- At the head end of a chip conveyor's infeed, a wall must hold back falling chips while the loaded belt passes under it into a covered casing.
- Datum: heights from the casing's underside, lengths from the infeed's front, positive toward the tail.
- The infeed's two side walls are upright and 629 apart inside, up to 260 high. Below about 161 their inner faces slope inward at 45 degrees, down to 589 apart at 141 high.
- In front, a cover of 2 mm sheet meets the wall. It is 593 wide inside, and its roof's underside is 189 high.
- The belt and its load use the whole of that passage.
- Chips fall from 86 behind the infeed's front onward.
- The tunnel's roof is 265 high.
- Chips and coolant strike it.
- 200 a year.

This wall closes the infeed above the belt's passage and leaves the passage itself clear. It is 3 mm S235, laser-cut and folded once, and welds between the infeed's sides.

- **Opening.** The cut-out is 593 wide and reaches 189 high, the same as the cover's inside. The cover's 2 mm edge butts on the wall's face, and no step catches chips on their way out.
- **Upper part.** From 189 to 260 the wall stands 71 high across the full 629.
- **Ears.** Beside the opening, 18 of sheet is left on each side. The lower ends are cut at 45 degrees and follow the sloping sides at about 1.2, a gap that the weld fills.
- **Flange.** The top edge is folded 50 toward the tail, which stiffens it over its 629 span. It ends 86 - 50 = 36 short of the area where chips fall.

The model, in FreeCAD:

```python
"""Cross wall. x runs from the infeed's front toward the tail; z = 0 is the wall's top edge, 260 above the casing's underside."""

import FreeCAD as App
import Part
from FreeCAD import Vector
import math

PLATE = 3
SHEET = 2
WIDTH, HEIGHT = 597, 191
SIDE_Y = WIDTH / 2 - SHEET  # inner face of the cover's side, from the middle
INFEED_W = 635
INFEED_H = 260
KNEE_Z, FLARE = 160, INFEED_W / 2 - SIDE_Y  # top and width of the chute's 45 degree flare
WALL_FLANGE = 50


def both_sides(half):
    """A symmetric outline from its right half, listed from the bottom up."""
    return [*half, *[(-u, v) for u, v in half[::-1]]]


inside, knee = INFEED_W / 2 - PLATE, KNEE_Z + PLATE - INFEED_H

# section of the folded sheet; the inside radius of its bend is PLATE
bend = 2 * PLATE  # outside radius
foot = knee - FLARE


def at(x, z):
    return Vector(x, -inside, z)


def bend_arc(r):
    """Quarter circle from the flange to the wall."""
    d = r * math.sqrt(0.5)
    return Part.Arc(at(bend, -bend + r), at(bend - d, -bend + d), at(bend - r, -bend)).toShape()


section = Part.Wire([
    Part.LineSegment(at(WALL_FLANGE, 0), at(bend, 0)).toShape(),
    bend_arc(bend),
    Part.LineSegment(at(0, -bend), at(0, foot)).toShape(),
    Part.LineSegment(at(0, foot), at(PLATE, foot)).toShape(),
    Part.LineSegment(at(PLATE, foot), at(PLATE, -bend)).toShape(),
    bend_arc(bend - PLATE),
    Part.LineSegment(at(bend, -PLATE), at(WALL_FLANGE, -PLATE)).toShape(),
    Part.LineSegment(at(WALL_FLANGE, -PLATE), at(WALL_FLANGE, 0)).toShape(),
])
wall = Part.Face(section).extrude(Vector(0, 2 * inside, 0))

# the opening for the belt, between two ears that follow the flare
outline = both_sides([(inside, knee - FLARE), (inside, knee), (SIDE_Y, knee - FLARE + PLATE), (SIDE_Y, HEIGHT - SHEET - INFEED_H)])
points = [Vector(0, y, z) for y, z in outline]
mouth = Part.Face(Part.makePolygon(points + points[:1])).extrude(Vector(PLATE, 0, 0))

result = wall.cut(mouth).removeSplitter()
Part.show(result)
```
